Quarters 24.26 mm across drop on edge just inside the steel end wall of an arcade cabinet, 6 to 41 mm from it, and this piece must bring them to the cash box without a jam; 400 are needed a year. Take the wall's inner face and the lower edge of a brass strip on it, 68 mm wide and 6 mm thick, as datums. A steel bar crosses from 41 to 81 mm inside, and to 123 mm in its middle, its underside 15 mm below the strip; under it, 61 mm inside and in line with the strip's middle, a 12 mm stud and its nut hang to 34 mm below the strip; the plywood behind the wall is 18 mm thick, with an opening 96 mm wide that reaches 54 mm below the strip; the box's near rim is 216 mm inside and 271 mm down.

Coins must slide by themselves, so I slope the chute at 45 degrees, where even a friction of 0.4 leaves plenty of pull. It is a channel of 1 mm steel, laser cut and folded twice.

It is 76 mm wide, 74 inside, which leaves 3 mm on each side of the brass strip, so the sides can rise past the strip and catch a coin that bounces. They are 35 mm high and pass 2.5 mm under the crossing bar. The bar's stud and nut hang between them, 33 mm clear of the chute's floor, so a quarter on edge still passes.

At 325 mm long the lip ends 230 mm from the wall, 14 mm beyond the box's rim and 15 mm above it. The upper ends of the sides are cut at 45 degrees, so they lie flat on the wall for welding. The free upper corners are rounded to 8 mm.

CAD program (FreeCAD, mm):

```python
"""Coin chute, drawn lying flat: x runs down along it, and z up from its underside.

The origin is the middle of the underside's upper end. In the cabinet it lies on the wall's inner face, 26 mm below the
lower edge of the brass strip, and the chute slopes down from there at 45 degrees.
"""

import math
import FreeCAD as App
import Part
from FreeCAD import Vector


def sin(degrees):
    return math.sin(math.radians(degrees))


def cos(degrees):
    return math.cos(math.radians(degrees))


def polar(radius, degrees, centre=(0, 0)):
    """A point in the YZ plane."""
    return Vector(0, centre[0] + radius * cos(degrees), centre[1] + radius * sin(degrees))


TIN = 1  # sheet of chutes and cash box
CHUTE_W = 76
CHUTE_H = 35
CHUTE_L = 325
CHUTE_SLOPE = 45


def bend_section(centre, radius, thickness, start, end):
    """The section of a bend in sheet, between two angles about its centre."""
    middle = (start + end) / 2
    inner = [polar(radius, a, centre) for a in (start, middle, end)]
    outer = [polar(radius + thickness, a, centre) for a in (end, middle, start)]
    return Part.Face(Part.Wire([
        Part.Arc(*inner).toShape(),
        Part.LineSegment(inner[-1], outer[0]).toShape(),
        Part.Arc(*outer).toShape(),
        Part.LineSegment(outer[-1], inner[0]).toShape(),
    ]))


CHUTE_SETBACK = math.tan(math.radians(CHUTE_SLOPE))  # of the sides' ends, for each millimetre of height


def chute_side(y):
    """Outline of a side, along the chute and up from its underside. The upper end is cut to lie on the wall plate."""
    radius = 8
    arc_start = Vector(CHUTE_L, y, CHUTE_H - radius)
    arc_middle = Vector(CHUTE_L - radius + radius * cos(45), y, CHUTE_H - radius + radius * sin(45))
    arc_end = Vector(CHUTE_L - radius, y, CHUTE_H)
    upper_top = Vector(-CHUTE_H * CHUTE_SETBACK, y, CHUTE_H)
    upper_bottom = Vector(-2 * TIN * CHUTE_SETBACK, y, 2 * TIN)
    lower_bottom = Vector(CHUTE_L, y, 2 * TIN)
    return Part.Face(Part.Wire([
        Part.LineSegment(upper_bottom, lower_bottom).toShape(),
        Part.LineSegment(lower_bottom, arc_start).toShape(),
        Part.Arc(arc_start, arc_middle, arc_end).toShape(),
        Part.LineSegment(arc_end, upper_top).toShape(),
        Part.LineSegment(upper_top, upper_bottom).toShape(),
    ]))


flat = CHUTE_W / 2 - 2 * TIN
chute = Part.makeBox(CHUTE_L, 2 * flat, TIN, Vector(0, -flat, 0))
parts = []
for side in (1, -1):
    bend = bend_section((side * flat, 2 * TIN), TIN, TIN, -90, side * 90 - 90)
    parts.append(bend.extrude(Vector(CHUTE_L, 0, 0)))
    parts.append(chute_side(side * CHUTE_W / 2).extrude(Vector(0, -side * TIN, 0)))

result = chute.multiFuse(parts).removeSplitter()
Part.show(result)
```
